A robot car that steers by dragging its wheels sideways needs a grippy tyre with an outside diameter of 65 mm, within a width of 26 mm. Its rim has two seats of 49.6 mm diameter and 3 mm width, their outer edges 11.7 mm either side of the mid-plane, each between a 52 mm flange outside and a 51.6 mm rib inside; the tyre goes on by hand, without glue, and passes up to 0.08 N m to the rim. Each carries 1.8 N on smooth, dusty indoor floors, and the yearly number is 40,000.

Grip and stretch both point to natural rubber, moulded between two sidewall plates and four tread segments, then stripped off its core. The segments draw outward, so the tread pattern can cover the full width.

The tyre is hollow, with tread and sidewalls 2.6 mm thick. At only 1.8 N a wheel it needs no air or filling.

The beads are moulded to a 48.5 mm bore, 2% under the rim's seats, and hold by that stretch alone. The torque asks for 0.08 N m / 24.8 mm = 3.2 N of friction at the beads, to be tried on samples. Going over the 52 mm flange stretches them by 7%, which hands can do. At 2.9 mm wide, each bead has 0.1 mm of play in its seat.

The tread has a centre groove and, on each side, 27 repeats of three curved grooves. All are 0.6 mm deep, so at least 2 mm of rubber remains beneath. The shoulders are rounded to 1.6 mm.

The model, in build123d:

```python
"""Tyre."""

from build123d import *

TYRE_R, WHEEL_W = 32.5, 26
MERGE = 0.5  # how far the groove cutters reach out past the tread
RIM_R = 26
FLANGE_T = 1.3
BEAD_R = 24.8
BEAD_W = 3
RIB_R = 25.8
TREAD_T, SIDEWALL_T, BEAD_PLAY, BEAD_NECK_R = 2.6, 2.6, 0.1, 27.5
TYRE_STRETCH = 0.55  # the beads are moulded 2% under the rim's seats
SHOULDER_R, GUARD_R, GUARD_FOOT_R, GUARD_STEP = 1.6, 27, 26.8, 0.4
CENTRE_GROOVE_W, CENTRE_FLOOR_W, GROOVE_W, GROOVE_DEPTH, TREAD_REPEATS = 1.1, 0.9, 0.6, 0.6, 27
TREAD_ARCS = (((-3.3, 4.5), (0.4, 3.3), (4.2, 4.3)),  # scallop: round the tyre, across from the middle
              ((-3.3, 4.2), (-1.5, 7.6), (2, 9.2)),  # hook
              ((0, 6), (3.7, 8.6), (5.3, 13.2)))  # shoulder arc


def both_sides(points):
    """An outline from its upper half, given in order from one end to the other."""
    return [*[(x, -y) for x, y in points], *points[::-1]]


def tyre_section():
    half, seat = WHEEL_W / 2, WHEEL_W / 2 - FLANGE_T
    bore, toe, inside = BEAD_R - TYRE_STRETCH, seat - BEAD_W + BEAD_PLAY, half - SIDEWALL_T
    side = [(TYRE_R - GROOVE_DEPTH, CENTRE_FLOOR_W / 2), (TYRE_R, CENTRE_GROOVE_W / 2), (TYRE_R, half), (GUARD_R, half), (GUARD_FOOT_R, half - GUARD_STEP),
            (RIM_R, half - GUARD_STEP), (RIM_R, seat), (bore, seat), (bore, toe), (RIB_R, toe), (BEAD_NECK_R, inside), (TYRE_R - TREAD_T, inside)]
    with BuildSketch(Plane.XZ, mode=Mode.PRIVATE) as section:
        Polygon(*both_sides(side), align=None)
        corners = both_sides([(TYRE_R, half), (TYRE_R - TREAD_T, inside)])
        fillet([section.vertices().sort_by_distance((*corner, 0))[0] for corner in corners], SHOULDER_R)
    return section.sketch


with BuildPart() as grooves:
    for arc in TREAD_ARCS:
        with BuildSketch(Plane.YZ.offset(TYRE_R - TREAD_T)):
            with BuildLine(mode=Mode.PRIVATE) as path:
                ThreePointArc(*arc)
            SlotArc(path.edges()[0], GROOVE_W)
        extrude(amount=TREAD_T + MERGE)
    Cylinder(TYRE_R - GROOVE_DEPTH, 2 * WHEEL_W, rotation=(0, 0, 180), mode=Mode.SUBTRACT)
    mirror(about=Plane.XY)
with BuildPart() as tyre:
    revolve(tyre_section(), Axis.Z)
    with PolarLocations(0, TREAD_REPEATS):
        add(grooves.part, mode=Mode.SUBTRACT)

result = tyre.part
```
